A robot's metal pelvis has a flat face in front and another behind, at the height where visitors and door frames bump into it. Each face needs a rounded cover.

- The flat is 200 mm wide and 48 mm high.
- Three M3 threads lie in a row 17 mm above its lower edge: one in the middle and one 72 mm to each side. The outer two are only 4.5 mm deep.
- The same cover should fit front and back.
- Nothing may stand proud that could catch clothing.
- It carries no load but knocks, and is used indoors.
- 100 a year, without a mould.

With 100 a year and no mould, I print the cover in PA12, a tough nylon that takes knocks. It is printed with its flat back down and the crown up.

The cover is 176 mm wide and 48 mm high, solid, with a flat back that lies on the pelvis. It swells to about 11 mm in the middle and thins to 3 mm or less at its edges, with large radii between, so a sleeve slides off it. Its top and lower edges end level with the flat's.

Three M3 cap screws hold it. Their heads sink into 6 mm counterbores and leave 3 mm of nylon underneath. A 6 mm screw then enters the pelvis by 3 mm, which suits the shallow outer threads. The shape is symmetric about the middle screw, so the cover turned half round fits the back.

CAD program (OpenSCAD, mm):

```openscad
// Pelvis cover, drawn in its place on the front of the pelvis: x is forward, z up.
//
// The pelvis's flat lies at x = 62, with its lower edge at z = -64 and its middle at y = 0.

$fn = 180;
eps = 0.01;

clearance = 3.4;  // M3
cap_head = 5.5;  // ISO 4762: head

depth = 124;
cover_width = 176;
cover_z = [-14, -64];
cover_crown = 11;
cover_screws = [-72, 0, 72];
cover_screw_z = -47;

x = depth / 2;
top = cover_z[0];
bottom = cover_z[1];
half = cover_width / 2;
front = x + cover_crown;

function unit(v) = v / norm(v);
function xy(p) = [p[0], p[1]];

// The arc of radius r that rounds corner p, between its neighbours a and b.
function arc(p, a, b, r) =
    let (
        u = unit(a - p),
        v = unit(b - p),
        half_angle = acos(u * v) / 2,
        centre = p + unit(u + v) * r / sin(half_angle),
        start = atan2(-u[1], -u[0]) - 90,
        sweep = 180 - 2 * half_angle,
        steps = ceil($fn * sweep / 360)
    )
    [for (i = [0 : steps]) centre + r * [cos(start + sweep * i / steps), sin(start + sweep * i / steps)]];

// A face through corners [x, y], counterclockwise; a third number rounds the corner.
module outline(corners) {
    n = len(corners);
    polygon([
        for (k = [0 : n - 1])
            each len(corners[k]) > 2
                ? arc(xy(corners[k]), xy(corners[(k + n - 1) % n]), xy(corners[(k + 1) % n]), corners[k][2])
                : [corners[k]]
    ]);
}

// A plan (x, y), extruded along z.
module upright(z0, z1) {
    translate([0, 0, z0]) linear_extrude(z1 - z0) children();
}

// A side view (x, z), extruded along y.
module across(y0, y1) {
    translate([0, y1, 0]) rotate([90, 0, 0]) linear_extrude(y1 - y0) children();
}

// Clearance behind the origin, and room for an ISO 4762 head in front of it, along x.
module counterbore(depth, above) {
    rotate([0, 90, 0]) {
        cylinder(d = cap_head + 0.5, h = above);
        translate([0, 0, -depth - eps]) cylinder(d = clearance, h = depth + 2 * eps);
    }
}

difference() {
    intersection() {
        across(-half, half)
            outline([
                [x, bottom], [x + 3, bottom], [front, bottom + 13, 24],
                [front, top - 19, 34], [x + 1.5, top - 2], [x, top - 2]
            ]);
        upright(bottom, top)
            outline([
                [x, -half], [x + 3, -half], [front, 8 - half, 6], [front + 1, 0],
                [front, half - 8, 6], [x + 3, half], [x, half]
            ]);
    }
    for (y = cover_screws)
        translate([x + 3, y, cover_screw_z]) counterbore(3, cover_crown);
}
```
